Our lift table rises 200 mm on screws that should carry weight only. Two columns hanging from the table take the side loads; design that column.

Datum is the table's underside when down. The table is 19.5 mm thick with a 41 mm hole over each column. A cap on top takes one M20 screw. Below, a plain bush of 60 mm bore, lined with bronze and PTFE, sits fixed from 15.5 to 75.5 mm under the datum, with a wiper just above it. The table can overrun to 205 mm, and the column must fill the whole bush even then. With the table down there is 330 mm of free depth.

Braking puts up to 3.4 kN sideways on each column with the table raised. Table and bush cannot be lined up by machining, so the fitter needs about half a millimetre each way. The air carries grinding dust.

Length first. At 205 mm of overrun the bush's lower end is 280.5 mm below the table, so a column of 285 mm, less the 2 mm chamfer at its end, still fills it with 2.5 mm to spare, and fits the free depth when down.

The diameter follows the bush: 59.92 mm in 60 mm. Raised, the column stands 215 mm out of the bush. As a plain cantilever 3.4 kN bends it to about 35 MPa, and it gives less than 0.1 mm.

It is turned from 42CrMo4, ground and hard chromed, because dust that passes the wiper would score a soft surface. A 2 mm chamfer leads it into wiper and bush.

At the top a spigot of 39.96 mm, 12 mm long, enters the 41 mm hole with 0.5 mm all round. The fitter lowers the table, lets the column find its bush, then pulls it tight against the table with the M20. That thread is 38 mm deep, in the column's own axis.

The model, in FreeCAD:

```python
"""Guide column. It is drawn upside down: z = 0 is the table's underside, and z points down to the bush."""

import FreeCAD as App
import Part
from FreeCAD import Vector

COLUMN_D = 60
COLUMN_L = 285
COLUMN_PILOT = 40
COLUMN_PILOT_L = 12
COLUMN_FIT = COLUMN_D - 0.08
COLUMN = [(0, -COLUMN_PILOT_L, 0), (COLUMN_PILOT - 0.04, -COLUMN_PILOT_L, 1), (COLUMN_PILOT - 0.04, 0, 0), (COLUMN_FIT, 0, 0.5), (COLUMN_FIT, COLUMN_L, 2), (0, COLUMN_L, 0)]
TAP_DRILL = {3: 2.5, 4: 3.3, 5: 4.2, 6: 5, 8: 6.8, 10: 8.5, 12: 10.2, 20: 17.5}
COLUMN_HOLE = (38, 45)


def half_section(profile):
    """A turned profile as points (radius, 0, z), its chamfers cut."""
    corners = [Vector(d / 2, 0, z) for d, z, _ in profile]
    points = []
    for k, (corner, (_, _, size)) in enumerate(zip(corners, profile)):
        sides = (corners[k - 1], corners[(k + 1) % len(corners)])
        points += [corner + (side - corner).normalize() * size for side in sides] if size else [corner]
    return points


def turned(profile):
    """The solid of a turned profile, revolved about z."""
    points = half_section(profile)
    face = Part.Face(Part.makePolygon(points + [points[0]]))
    return face.revolve(Vector(0, 0, 0), Vector(0, 0, 1), 360)


def blind_thread(d, thread, hole):
    """What drill and tap take away, from z = 0 up."""
    core = TAP_DRILL[d]
    return turned([(0, 0, 0), (d, 0, 0), (d, thread, 0), (core, thread, 0), (core, hole, 0), (0, hole + 0.3 * core, 0)])


column = turned(COLUMN)
column = column.cut(blind_thread(20, *COLUMN_HOLE).translated(Vector(0, 0, -COLUMN_PILOT_L)))

result = column
Part.show(result)
```
